An 8 g FPV camera, 19 mm wide, hangs between two of these upright parts in the nose of a quadcopter and tilts by hand from level to 40 degrees up. Its M2 side screws lie 14.85 mm above the floor plate, and the lens, 14 mm across, reaches 12 mm ahead of them. The floor plate is 2.5 mm thick and the deck above it 2 mm, with 25 mm between them, held by posts; both have slots 5.7 x 2.2 mm centred 6.5 mm behind the screws. The part has to stay firm in flight and guard the lens in a crash; 40,000 are needed a year.

A flat plate with a tab at top and bottom needs no fasteners: the deck traps it when it is screwed down. It is blanked from 2 mm 7075-T6 and black anodised.

The 5 mm tabs drop into the slots with play, so they only locate. The grip comes from the shoulders, which stand 25.08 mm apart and are pinched by 0.08 mm between floor and deck. A small notch at each tab's root lets the shoulders seat flat. The tabs end just inside the outer faces of floor and deck.

One 2.2 mm hole takes the camera's screw, and friction under its head holds the tilt. The front edge runs out to a nose 14.7 mm ahead of that hole. With the camera level, the lens stays 2.7 mm behind the nose. Tilted, its rim comes up to 13.65 mm ahead of the hole, which is still 1 mm behind the nose, so in a nose-on crash the plates take the first blow. A nose of 13.2 mm would clear the level lens, but the tilted rim would stand up to 0.4 mm ahead of it.

The model, in CadQuery:

```python
"""Camera plate, drawn flat. The nose points to -x, and up is +y.
The floor plate's upper face lies at y = 6.65, and the camera's screw at (-74.5, 21.5)."""

import cadquery as cq

PLATE_T = 2.5
DECK_T = 2
BUTTON_HEADS = {2: (3.5, 1.3, 1.3), 3: (5.7, 1.65, 2)}  # ISO 7380: head diameter, head height, key
BAY_H = 23  # from the floor plate to the frame's top plate, which is DECK_T thick and carries the deck's rear end
Z_LIP = BUTTON_HEADS[3][1]
Z_BOTTOM = Z_LIP + PLATE_T
Z_ARM = Z_BOTTOM + PLATE_T
Z_TOP = Z_ARM + BAY_H
Z_DECK = Z_TOP + DECK_T
M2_HOLE = 2.2
CAMERA_Y = -74.5
CAMERA_Z = 21.5
TAB_Y = -68
TAB_L = 5
CHEEK_PINCH = 0.08  # the side plates are so much taller than the standoffs, and the nose deck clamps them
CHEEK_LOW, CHEEK_HIGH = Z_ARM - CHEEK_PINCH / 2, Z_DECK + CHEEK_PINCH / 2
CHEEK_FRONT = [(-76.5, CHEEK_HIGH, 5), (-84.5, 30, 10), (-89.6, 23, 1), (-79.5, 16.5, 3), (-78, 12, 4), (-80.5, CHEEK_LOW, 0.5)]  # the third corner, the nose, stays ahead of the lens at any tilt
CHEEK_BACK = [(-62, CHEEK_LOW, 0.5), (-65, 14, 10), (-65, 25, 10), (-62, CHEEK_HIGH, 0.5)]
RELIEF_D = 1.7  # a notch at each root of a tab lets the shoulders seat


def rounded(corners, thickness):
    """A plate through corners (x, y, radius)."""
    body = cq.Workplane("XY").polyline([(x, y) for x, y, _ in corners]).close().extrude(thickness)
    for x, y, radius in corners:
        body = body.edges(cq.selectors.NearestToPointSelector((x, y, thickness / 2))).fillet(radius)
    return body


low, high = Z_ARM - PLATE_T + 0.2, Z_DECK + DECK_T - 0.1
front, back, r = TAB_Y - TAB_L / 2, TAB_Y + TAB_L / 2, RELIEF_D / 2 - 0.05


def tab(shoulder, end, inward):
    deep = shoulder + inward * 1.2
    return [(front - RELIEF_D, shoulder, 0.3), (front - RELIEF_D, deep, r), (front, deep, r), (front, end, 0.5),
            (back, end, 0.5), (back, deep, r), (back + RELIEF_D, deep, r), (back + RELIEF_D, shoulder, 0.3)]


plate = rounded([*CHEEK_FRONT, *tab(CHEEK_LOW, low, 1), *CHEEK_BACK, *reversed(tab(CHEEK_HIGH, high, -1))], DECK_T)
plate = plate.faces(">Z").workplane(origin=(CAMERA_Y, CAMERA_Z, 0)).hole(M2_HOLE)

result = plate
```
